- End wall of a forklift's battery case, which a crane lifts out whole: 240 kg on four hooks, two at each end. Assume that only two may carry.
- Datum: case centre in plan; tray top for heights. x lies across the wall, to the right as seen from outside; y points out of the case.
- Case sides: 264 mm apart over their outer faces, 432 mm high, welded to this wall. The inside ends at y 411.
- M10 threads lie below the tray at x ±90, y 430; the tray's upturned edge starts at y 455.
- Inside: lead-acid blocks in two tiers, which give off heat and sometimes gas. Their terminals are near heights 185 and 400.
- A 3 mm lid lies between the sides, flush with the rim, and ends at y 410. The lid, and the shelf between the tiers, have 26 mm vent holes through which gas rises out.
- One end carries two power connectors, at (-71, 380) and (73, 156). Each has two M6 screws, 3 and 24 mm below that point. They turn into tapped bosses, 10 mm long, which are welded on outside, over this wall's holes.
- Each tier sends two 9 mm leads out.
- 80 a year.

Lifting, ventilation and fixing all meet in this wall. It is 3 mm S235, laser-cut with one bend: the lower edge folds outward into a foot 32 mm deep. The two 11 mm holes there are reached from above, and the foot ends 9 mm short of the tray's edge.

Six windows, 66 mm wide, let air through both tiers. They leave strips of 23 mm at the edges, which carry the lift down to the welded sides: 1.18 kN over 69 mm² is 17 MPa. The 24 mm hook holes are in two ears above the rim. With 12 mm of steel above each, shear is 16 MPa.

A latched hook must close over those 12 mm. With the holes under a straight rim, the lid would stop its point after 9 mm. So an ear stands at each upper corner, 56 mm wide and 38 mm above the rim, with its hook hole at height 446; the hole's lower edge is 2 mm above the lid. The chains must hang upright, from a lifting beam, or they bend the ears.

The solid bands above the windows hold the connector screws and four 20 mm grommet holes for the leads, level with the terminals. Both ends are cut alike, so one drawing serves; the second end simply leaves its connector and lead holes unused.

The model, in OpenSCAD:

```openscad
// Battery end. It stands on the -y side here, so distances out of the case are negative; z = 0 is the tray's top.

$fn = 96;
eps = 0.01;

SIDES = [-1, 1];
CLEAR_6 = 6.6;
CLEAR_10 = 11;
SHEET = 3;
GROMMET = 20;
FOOT_L = 32;
BATTERY_W = 264;
BATTERY_Y = 411;
BATTERY_H = 432;
HOOK_HOLES = [for (s = SIDES) [s * 100, 446]];  // for the crane
EAR = [56, 38];  // width, and height above the rim: a latched hook closes over it, clear of the lid
BATTERY_FEET = [for (s = SIDES) [s * 90, BATTERY_Y + 19]];
PLUGS = [[-71, 380], [73, 156]];
PLUG_HOLES = [[0, -3], [0, -24]];
BATTERY_WAYS = [[[-64, 179], [8, 187]], [[-8, 401], [64, 393]]];

function arc(centre, r, from, to, steps = 24) =
    [for (i = [0 : steps])
        let (a = from + (to - from) * i / steps)
        centre + r * [cos(a), sin(a)]];

module rounded_rectangle(width, height, r) {
    offset(r = r)
        square([width - 2 * r, height - 2 * r], center = true);
}

// An end wall whose inside lies at y = -face, with its foot folded outward.
module footed_end(half_width, face, height, foot) {
    bend = [-face - 2 * SHEET, 2 * SHEET];
    rotate([90, 0, 90])
        linear_extrude(2 * half_width, center = true)
            polygon(concat(
                [[-face - foot, 0]],
                arc(bend, 2 * SHEET, -90, 0),
                [[-face, height], [-face - SHEET, height]],
                arc(bend, SHEET, 0, -90),
                [[-face - foot, SHEET]]
            ));
}

// A flat shape in x and z, extruded outward through the wall and past each face by extra.
module through_wall(extra = 0) {
    translate([0, -BATTERY_Y + extra, 0])
        rotate([90, 0, 0])
            linear_extrude(SHEET + 2 * extra)
                children();
}

module wall_openings() {
    for (row = [[72, 96], [288, 110]], i = [-1 : 1])
        translate([i * 76, row[0]])
            rounded_rectangle(66, row[1], 8);
    for (pair = BATTERY_WAYS, p = pair)
        translate(p)
            circle(d = GROMMET);
    for (p = HOOK_HOLES)
        translate(p)
            circle(12);
    // The screws of both connectors, on the face of a battery end.
    for (p = PLUGS, h = PLUG_HOLES)
        translate(p + h)
            circle(d = CLEAR_6);
}

difference() {
    union() {
        footed_end(BATTERY_W / 2, BATTERY_Y, BATTERY_H, FOOT_L + SHEET);
        through_wall()
            for (s = SIDES)
                translate([s * (BATTERY_W - EAR[0]) / 2, BATTERY_H])
                    rounded_rectangle(EAR[0], 2 * EAR[1], 12);  // the lower half lies within the wall
    }
    through_wall(eps)
        wall_openings();
    for (p = BATTERY_FEET)
        translate([p[0], -p[1], -eps])
            cylinder(d = CLEAR_10, h = SHEET + 2 * eps);
}
```
